The cylinders that swing the apron of a sheet folding machine push from pins near the floor. At each end of the machine, a piece on the housing's inner face must support the pin close to the cylinder's eye.

- Pin: 30 mm, through the 40 mm housing plate, then this piece, the eye, and a 20 mm lug beyond.
- The eye is 40 mm wide; its near face is 40 mm from the housing.
- The cylinder pushes with up to 43.6 kN and swings about the pin.
- Its barrel, 76 mm across, begins 38 mm from the pin's axis and comes within 22 mm of the housing.
- A base rail lies 60 mm below the axis.
- Housing, this piece and lug must hold the pin in one line.
- Yearly need: 120, two per machine.

Without this piece the pin would stand free for 40 mm between housing and eye, and bend there under 43.6 kN. A round boss 39 mm long closes that gap to 1 mm, which the eye needs to swing.

The barrel sets the diameter. It passes beside the boss and begins 38 mm from the axis, so a radius of 35 mm leaves 3 mm, and being round the boss keeps that gap at every angle. The wall round the 30 mm bore is 20 mm.

It is sawn from S355 round bar and welded to the housing. Even if it took the whole push at its free end, bending would load the seam with 43.6 kN × 39 mm/(π × 35² mm²) = 442 N per millimetre. Welding pulls parts out of line, so the bore is cut only afterwards, through housing, boss and lug together, once the frame is annealed.

The part in OpenSCAD (millimetres):

```openscad
// Anchor boss.

$fn = 192;

INNER = 1770;
APRON_HALF = 1690;
LEVER_T = 40;
PIN_D = 30;
ANCHOR_R = 35;

outside = 2 * ANCHOR_R;
bore = PIN_D;
length = INNER - APRON_HALF - LEVER_T - 1;
eps = 0.01;

difference() {
    cylinder(d = outside, h = length);
    translate([0, 0, -eps])
        cylinder(d = bore, h = length + 2 * eps);
}
```
